A patient of up to 225 kg lies on this pad for hours during heart X-rays, and resuscitation adds 1,000 N at the chest. It rests loose on a flat tabletop 500 mm wide, may start 50 mm from the head end and run for up to 2 m, and should raise the patient by 60 to 70 mm; the beam passes through it, so it may hold no metal or hard seam there. A stick-on vent disc of 16 mm needs a flat place on the flank near the head, centred 18 mm above the tabletop; blood and disinfectant must not soak in, and 200 are needed a year.

Blood and disinfectant rule out open foam in a sewn cover, whose stitches would leak and could show in the picture. I pour the foam into a welded film cover held in a shut mould, so pad and closed skin come out as one piece.

It is 1,925 mm long, 484 mm wide and 65 mm thick. On the 500 mm top that leaves 8 mm bare on each side. Spread evenly, the patient's 2,250 N would press with only 2.4 kPa, but hips and shoulders press much harder, so the foam's firmness has to be tried with people.

Towards the head the pad narrows by 45 mm on each side over 230 mm. The flanks lean in by 3° so that it leaves the mould. The upper edge is rounded to 24 mm for the patient's arms, which still leaves about 40 mm of flat flank, enough for the vent disc. With the skin closed behind the disc the pad couldn't breathe, so a hole of 8 mm goes through the skin there, cut only once the foam has set. Over it I stick a membrane of 12 mm that lets air through but no liquid. It grips the skin 2 mm wide all round the hole, and leaves the disc another 2 mm of bare skin round its rim.

The model, in CadQuery:

```python
"""Mattress: z is up from the tabletop, and x = 0 lies 2,050 mm from the tabletop's head end, which is toward -x."""

import math
import cadquery as cq

MATTRESS_X, MATTRESS_Y, MATTRESS_T, MATTRESS_EDGE = (-1985, -60), 242, 65, 24
MATTRESS_HEAD = (230, 45)
MATTRESS_DRAFT = 3
VENT_AT, VENT_D, VENT_DEPTH = (100, 18), 8, 1  # along the flank from the head end's unrounded corner, and up it; through the skin and just into the foam
Z = cq.Vector(0, 0, 1)


def tan(angle):
    return math.tan(math.radians(angle))


def mattress_plan():
    x0, x1 = MATTRESS_X
    half = [
        (x0, MATTRESS_HEAD[1] - MATTRESS_Y, 70),
        (x0 + MATTRESS_HEAD[0], -MATTRESS_Y, 300),
        (x1, -MATTRESS_Y, 50),
    ]
    points = [cq.Vector(x, y, 0) for x, y, _ in half] + [cq.Vector(x, -y, 0) for x, y, _ in reversed(half)]
    face = cq.Face.makeFromWires(cq.Wire.makePolygon(points, close=True))
    for x, _, radius in half:
        face = face.fillet2D(radius, [v for v in face.Vertices() if abs(v.Center().x - x) < 1e-3])
    return face


plan = mattress_plan()
mattress = (
    cq.Workplane("XY")
    .add(plan.outerWire())
    .toPending()
    .extrude(MATTRESS_T, taper=MATTRESS_DRAFT)
    .faces(">Z")
    .edges()
    .fillet(MATTRESS_EDGE)
)
corners = sorted((e for e in plan.Edges() if e.geomType() == "CIRCLE"), key=lambda e: e.Center().x)[:2]
for corner in corners:
    mattress = mattress.cut(
        cq.Workplane(obj=cq.Solid.makeCone(1.5, 1.5 + 2 * MATTRESS_T * tan(MATTRESS_DRAFT), MATTRESS_T, pnt=corner.positionAt(0.5)))
    )

head_side = cq.Vector(MATTRESS_HEAD[0], -MATTRESS_HEAD[1], 0).normalized()
flank = cq.Plane(
    origin=(MATTRESS_X[0], MATTRESS_HEAD[1] - MATTRESS_Y, 0),
    xDir=head_side,
    normal=head_side.cross(Z) + Z * tan(MATTRESS_DRAFT),
)
# vent hole, cut once the foam has set; membrane and disc cover it
vent = cq.Workplane(flank).moveTo(*VENT_AT).circle(VENT_D / 2).extrude(VENT_DEPTH, both=True)

result = mattress.cut(vent)
```
